Distances run inward from the outer face of the arm's hub.

- The part leads a robot's wiring along its shoulder axis, through a reducer and a hollow motor. It stands still in the arm while gear and motor shaft spin round it.
- Hub: a 37 mm bore from 0 to 27 mm, open on the outside.
- Gear and motor shaft: 38 mm bore from 41 to 358 mm, up to 4,230 rpm.
- A lip seal for a 35 mm shaft spins with the gear, centred at 166 mm. It holds back grease and must survive fitting.
- A plastic mouth of 30 mm bore guides the wires from 364 mm on.
- The wiring is a 21 mm bundle that twists as the joint turns. Its plugs are drawn through one by one.
- Up to about 95 °C.
- 1,000 a year.

At 4,230 rpm the seal's lip runs at π × 0.035 × 70.5 = 7.8 m/s, so its track must be hard and ground. C45 can be induction-hardened just there. The piece is turned from tube, and its stem and press seat are ground in one set-up so that they run true to each other.

The stem is 35 mm outside, which leaves 1.5 mm all round inside the spinning bores. A 30.15 mm bore matches the plastic mouth and leaves a wall of 2.4 mm.

The press seat is 37.06 mm, for 0.06 mm of interference. Being larger than the stem, it lets the ground surface pass through the hub untouched. A 40 mm collar, 3 mm thick, stops on the hub's face and sets the depth.

The far end tapers to 32 mm over 4 mm, so that the lip can ride up. It ends 1.5 mm short of the mouth. As drawn, though, both edges of the taper are sharp and can cut the lip, so the seal may not survive fitting. They must be rounded, by 0.3 mm at the tip and 2 mm where the taper meets the stem, and polished.

The part in CadQuery (millimetres):

```python
"""Shoulder tube. z runs outward along the shoulder axis; the outer face of the arm's hub lies at z = 190."""

import cadquery as cq

TIGHT = 0.03
EDGE = 0.5

MOTOR_LENGTH = 188
R2_FLANGE = (43, 68)
LOOM_BORE = 30.15
LOOM_SEAL = (35, 45, 7)
LOOM_SEAT = 37
LOOM_COLLAR = (40, 3)
LOOM_LEAD = (32, 4)
BARREL_Y = (-135, 95)
MOTOR_2_Y = 10
R2_Y = BARREL_Y[1] + R2_FLANGE[1]

tip = MOTOR_2_Y - MOTOR_LENGTH + 5.5
floor = R2_Y + 27
end = floor + LOOM_COLLAR[1]

bore_r = LOOM_BORE / 2
lead_r = LOOM_LEAD[0] / 2
seal_r = LOOM_SEAL[0] / 2
seat_r = LOOM_SEAT / 2 + TIGHT
collar_r = LOOM_COLLAR[0] / 2

# (radius, z) along the outside, then back along the bore
profile = [
    (lead_r, tip),
    (seal_r, tip + LOOM_LEAD[1]),
    (seal_r, R2_Y),
    (seat_r - EDGE, R2_Y),
    (seat_r, R2_Y + EDGE),
    (seat_r, floor),
    (collar_r - EDGE, floor),
    (collar_r, floor + EDGE),
    (collar_r, end - EDGE),
    (collar_r - EDGE, end),
    (bore_r + EDGE, end),
    (bore_r, end - EDGE),
    (bore_r, tip + EDGE),
    (bore_r + EDGE, tip),
]

tube = cq.Workplane("XZ").polyline(profile).close().revolve(360, (0, 0, 0), (0, 1, 0))

result = tube
```
